One side of a robot's swinging wrist turns on this sleeve, while a belt-driven shaft runs through its middle. Positions are along the bend axis, from the wrist centre outward.

- Wrist body: bore 32, face at 35, six M3 threads on a 39 circle. Grease inside must not get out.
- Fork: a bore of 47, open from outside, holds a ball bearing 25 × 47 × 12 from 47 to 59. The sleeve is put in through that bore, before the bearing.
- The bearing must be kept on the sleeve.
- Shaft: a 10 mm collar from 27 to 59 with a bearing 8 × 16 × 5, rubber-sealed on both sides, at each end. It needs 0.08 mm of end play.
- A pulley's hub turns from 64 outward; a mitre gear lies inside 22.
- Radial load up to 400 N at the fork's bearing.
- Yearly quantity: 600.

The flange has to pass the fork's 47 mm bore and still hold M3 heads on a 39 circle, which reach 44.5 mm. It is 46 across and 4 thick. The heads end at 42, 5 mm short of the bearing.

Inward, a 31.97 mm spigot centres the sleeve in the body, with a groove for an O-ring of 1.5 mm cord. The grease's other way out, through the bore, is shut by the seals of the shaft's bearings. Outward, a 30 mm shoulder stops the large bearing, and a circlip groove at 59 keeps it on. Under that groove there are still 4 mm of wall.

Inside, the two shoulders for the shaft's bearings stand 31.92 mm apart against the collar's 32, which gives the 0.08 mm of play. The inner bearing is a press fit; the outer one slides, so it can follow the shaft.

At 400 N the bending stress stays below 5 MPa, so fits decide the material, not strength. C45 turns cleanly to them. The sleeve is blackened.

The part in build123d (millimetres):

```python
"""Pivot sleeve."""

from bisect import bisect
from math import cos, radians, sin, tan
from typing import NamedTuple
from build123d import *

class Pocket(NamedTuple):
    """A machined rectangle from corner lo to corner hi. Without a corner radius it is an open face. band: only its rim is cut, so wide."""
    axis: str
    top: float
    floor: float
    lo: tuple
    hi: tuple
    r: float = 0
    band: float = 0


class Holes(NamedTuple):
    """A hole pattern. kind: drill, ream, sink (flat-bottomed), tap (blind), nut (tapped through), port (mouth tapped)."""
    axis: str
    kind: str
    d: float
    top: float
    floor: float
    points: list


class Turned(NamedTuple):
    """A round piece: (diameter, z) along its outside and along its bore, z rising. edge: chamfer on its corners. groove: (d, from, to) for an O-ring."""
    outside: list
    bore: list = []
    edge: float = 0.5
    groove: tuple = ()


def polar(r, angle, at=(0, 0)):
    return (at[0] + r * cos(radians(angle)), at[1] + r * sin(radians(angle)))


def ring(pcd, count, first=0.0, at=(0, 0)):
    return [polar(pcd / 2, first + 360 * k / count, at) for k in range(count)]


def grown(lo, hi, r, by):
    """A rounded rectangle, larger by so much all round."""
    return (lo[0] - by, lo[1] - by), (hi[0] + by, hi[1] + by), r + by


PITCH = {3: 0.5, 4: 0.7, 5: 0.8, 6: 1, 8: 1.25, 10: 1.5, 14: 1.5, 16: 1.5}  # ISO 261; M14 and M16 are fine
DRILL_POINT, TAP_RUNOUT, PORT_THREAD = 140, 2, 12  # degrees, pitches, mm
PRESS = 0.01
SLIDE = 0.01
MITRE_BACK = 22
PULLEY_Z = 64
PIVOT_BEARING_Z = -47
BODY_SIDE = 35
PIVOT_SCREWS = ring(39, 6, 30)
SMALL_SEAT, SLIDING_SEAT = 16 - PRESS / 2, 16 + SLIDE  # for the 688 bearings
END_PLAY = 0.08
PIVOT_SHOULDER = PULLEY_Z - 5 - END_PLAY
PIVOT_CIRCLIP_Z = 12 - PIVOT_BEARING_Z
PIVOT_CIRCLIP_GROOVE = (23.9, PIVOT_CIRCLIP_Z, PIVOT_CIRCLIP_Z + 1.3)  # DIN 471 25x1.2
PIVOT_SLEEVE = Turned([(31.97, MITRE_BACK), (31.97, BODY_SIDE), (46, BODY_SIDE), (46, BODY_SIDE + 4), (30, BODY_SIDE + 4), (30, -PIVOT_BEARING_Z), (25.01, -PIVOT_BEARING_Z), (25.01, PULLEY_Z)],
                      [(SMALL_SEAT, MITRE_BACK), (SMALL_SEAT, MITRE_BACK + 5), (14, MITRE_BACK + 5), (14, PIVOT_SHOULDER), (SLIDING_SEAT, PIVOT_SHOULDER), (SLIDING_SEAT, PULLEY_Z)],
                      0.3, (29.6, BODY_SIDE - 6, BODY_SIDE - 4))
PIVOT_HOLES = Holes("Z", "drill", 3.4, BODY_SIDE, BODY_SIDE + 4, PIVOT_SCREWS)


def spot(axis, level, at=(0, 0)):
    """The point at a level along an axis; at holds its other two coordinates, in the order x, y, z."""
    return Vector({"X": (level, *at), "Y": (at[0], level, at[1]), "Z": (*at, level)}[axis])


def facing(side, level=0.0, at=(0, 0)):
    """The place on a face that looks toward side, such as "-Y"."""
    axis = side[1]
    return Plane(spot(axis, level, at), (0, 1, 0) if axis == "X" else (1, 0, 0), spot(axis, int(side[0] + "1"))).location


def side_of(cut):
    return ("+" if cut.top > cut.floor else "-") + cut.axis


def spun(points):
    """A body of revolution about z through (diameter, z)."""
    with BuildPart() as body:
        with BuildSketch(Plane.XZ):
            Polygon(*[(d / 2, z) for d, z in dict.fromkeys(points)], align=None)
        revolve(axis=Axis.Z)
    return body.part


def rod(d, z0, z1, bore=0.0):
    return spun([(bore, z0), (d, z0), (d, z1), (bore, z1)])


def slab(axis, a, b, lo, hi, r=0.0):
    """A block between levels a and b along axis, its edges along that axis rounded."""
    p, q = spot(axis, min(a, b), lo), spot(axis, max(a, b), hi)
    with BuildPart() as block:
        with Locations((p + q) / 2):
            Box(*(q - p))
        if r:
            fillet(block.edges().filter_by(getattr(Axis, axis)), r)
    return block.part


def hole_profile(holes):
    d, depth = holes.d, abs(holes.top - holes.floor)
    if holes.kind in ("drill", "sink", "nut"):
        return [(0, 0), (d, 0), (d, -depth), (0, -depth)]
    pilot = d - 0.2 if holes.kind == "ream" else round((d - PITCH[d]) * 20) / 20
    if holes.kind == "port":
        depth, end = PORT_THREAD, depth + 0.3
    else:
        end = depth + (1 if holes.kind == "ream" else TAP_RUNOUT * PITCH[d])
    return [(0, 0), (d, 0), (d, -depth), (pilot, -depth), (pilot, -end), (0, -end - pilot / 2 / tan(radians(DRILL_POINT / 2)))]


def cutters(cut):
    """The solids that a machined feature takes away."""
    if isinstance(cut, Pocket):
        whole = slab(*cut[:6])
        return [whole - slab(*cut[:3], *grown(cut.lo, cut.hi, cut.r, -cut.band)) if cut.band else whole]
    if isinstance(cut, Holes):
        hole = spun(hole_profile(cut))
        return [facing(side_of(cut), cut.top, at) * hole for at in cut.points]
    depth = abs(cut.top - cut.floor)
    return [facing(side_of(cut), cut.top, cut.at) * spun([(cut.island, 0), (cut.d + 2 * cut.lead, 0), (cut.d, -cut.lead), (cut.d, -depth), (cut.island, -depth)])]


def machine(*cuts):
    """Cuts faces, seats and holes into the part that is being built."""
    for cut in cuts:
        add(cutters(cut), mode=Mode.SUBTRACT)


def contour(piece):
    """The outside and the bore of a round piece, with its square corners chamfered."""
    bore = piece.bore or [(0, piece.outside[0][1]), (0, piece.outside[-1][1])]
    loop = [Vector(d / 2, z) for d, z in piece.outside + bore[::-1]]
    corners = []
    for before, here, after in zip(loop[-1:] + loop, loop, loop[1:] + loop[:1]):
        come, go = (here - before).normalized(), (after - here).normalized()
        sharp = come.cross(go).Z > 0.9 and here.X > 0
        corners.append([(round(2 * p.X, 3), round(p.Y, 3)) for p in ([here - come * piece.edge, here + go * piece.edge] if sharp else [here])])
    count = len(piece.outside)
    return sum(corners[:count], []), sum(corners[count:], [])[::-1]


def turned(piece):
    outside, bore = contour(piece)
    if piece.groove:
        d, z0, z1 = piece.groove
        k = bisect([z for _, z in outside], z0)
        outside[k:k] = [(outside[k][0], z0), (d, z0), (d, z1), (outside[k][0], z1)]
    return spun(outside + bore[::-1])


with BuildPart() as sleeve:
    add(turned(PIVOT_SLEEVE))
    add(rod(30, *PIVOT_CIRCLIP_GROOVE[1:], PIVOT_CIRCLIP_GROOVE[0]), mode=Mode.SUBTRACT)
    machine(PIVOT_HOLES)

result = sleeve.part
```
